- The exchangeable gripping end of a two-jaw gripper for chokes 23 to 27 mm wide that may lie 1.5 mm off centre.
- Datum: mounting face, at the height of the cylinder's axis; inward is toward the choke; mm.
- The face stands 21.5 from the gripper's middle when open and 17.0 when shut.
- Carrier: 30 wide, from -5.5 to +10. M2 threads at 5.5 up, 6.25 each side. A loose rod head in a 3.4 dia. recess at (11, 4.5) must be covered.
- A screw seat 5.5 dia. on the axis sticks out and shifts 0.25 aside.
- A cover under the body begins 6.2 inward of the datum when shut; its rim reaches down to -7.5. Its screw heads, 5.45 to 8.95 out on each side, begin 6.25 inward and reach down to -8.8.
- The choke's top lies at -9.6; the board may be 8 below that.
- Rubber pad: 6 x 4.6 x 0.5.
- Loads: 6 N at the pad; 50 N upward on the tip in a crash.
- 400 a year, with new versions for new chokes.

When shut, the mounting face is still 17 mm from the middle, while the side of a 23 mm choke is at 11.5, so the finger is cranked. A 2 mm plate runs down, a shelf from -8.7 to -10.7 goes inward, and a 2.5 mm finger ends at -16. That is 6.4 mm below the choke's top and clear of the board.

The gripping face lies 6.5 mm inward, 15 mm from the middle when open. A ramp at the tip, 1.2 mm high at 30 degrees, adds 0.69 mm. A 27 mm choke may then lie about 2.1 mm aside.

In a crash the 10 x 2 mm neck sees 50 x 5.9 / 6.7 = 44 MPa in bending, little for 6061-T6. Its roots are rounded 2.2.

A pocket 0.45 deep leaves the pad 0.05 proud, so the hard lips beside it square the choke. A 6.2 mm window clears the screw seat.

Milling from solid needs no tooling for a new choke. Both working faces are cut in one set-up, then the part is anodised.

The model, in CadQuery:

```python
"""Jaw. Its origin is on the face that lies on the carrier, on the cylinder's axis."""

import math
import cadquery as cq

BREAK = 0.15  # broken edges of the plate's outer face
M2_CLEAR = 2.2
JAW_W, JAW_T, JAW_TOP, JAW_BOTTOM, JAW_CORNER = 28, 2, 8, -6, 2.5
FINGER_W, FINGER_ROOT_R, FINGER_STEP, FINGER_TIP, FINGER_CRANK = 10, 2.2, -10.7, -16, 6
FINGER_T, RAMP_H, RAMP_ANGLE = 2.5, 1.2, 30  # the ramp leads the finger in over a 27 mm choke that lies up to 2.1 aside
WINDOW_D = 6.2
JAW_SCREW_X, JAW_SCREW_Z = 6.25, 5.5
PAD_W, PAD_H, PAD_T, PAD_R, PAD_LIFT = 6, 4.6, 0.5, 1.1, 1.7
PAD_PROUD, PAD_PLAY = 0.05, 0.1  # the pad is bonded in a pocket and dressed to this height; the hard lips beside it square the part
GRIP_Y = FINGER_CRANK - JAW_T + FINGER_T
RAMP_W = RAMP_H * math.tan(math.radians(RAMP_ANGLE))
PAD_Z, PAD_SINK = FINGER_TIP + PAD_LIFT + PAD_H / 2, PAD_T - PAD_PROUD
JAW_SCREWS = [(side * JAW_SCREW_X, JAW_SCREW_Z) for side in (-1, 1)]


def both_sides(half):
    """A closed outline from its right half."""
    return half + [(-x, y) for x, y in reversed(half)]


CROSSBAR_HALF = [(FINGER_W / 2, JAW_BOTTOM), (JAW_W / 2 - JAW_CORNER, JAW_BOTTOM), (JAW_W / 2, JAW_BOTTOM + JAW_CORNER),
                 (JAW_W / 2, JAW_TOP - JAW_CORNER), (JAW_W / 2 - JAW_CORNER, JAW_TOP)]

finger_roots = cq.selectors.BoxSelector((-FINGER_W, -JAW_T, JAW_BOTTOM - 1), (FINGER_W, 0, JAW_BOTTOM + 1))
plate = (
    cq.Workplane("XZ")
    .polyline(both_sides([(FINGER_W / 2, FINGER_STEP), *CROSSBAR_HALF]))
    .close()
    .extrude(JAW_T)
    .edges("|Y")
    .edges(finger_roots)
    .fillet(FINGER_ROOT_R)
    .faces("<Y")
    .edges()
    .chamfer(BREAK)
)

# the cranked finger, with the ramp at its tip
finger = (
    cq.Workplane("YZ")
    .polyline([(0, FINGER_STEP), (FINGER_CRANK - JAW_T, FINGER_STEP), (FINGER_CRANK - JAW_T, FINGER_TIP), (GRIP_Y - RAMP_W, FINGER_TIP),
               (GRIP_Y, FINGER_TIP + RAMP_H), (GRIP_Y, FINGER_STEP + JAW_T), (0, FINGER_STEP + JAW_T)])
    .close()
    .extrude(FINGER_W / 2, both=True)
)

pocket = (
    cq.Workplane("XZ", origin=(0, GRIP_Y, PAD_Z))
    .rect(PAD_W + PAD_PLAY, PAD_H + PAD_PLAY)
    .extrude(PAD_SINK)
    .edges("|Y")
    .fillet(PAD_R)
)

holes = (
    cq.Workplane("XZ")
    .circle(WINDOW_D / 2)
    .pushPoints(JAW_SCREWS)
    .circle(M2_CLEAR / 2)
    .extrude(JAW_T)
)

result = plate.union(finger).cut(pocket).cut(holes)
```
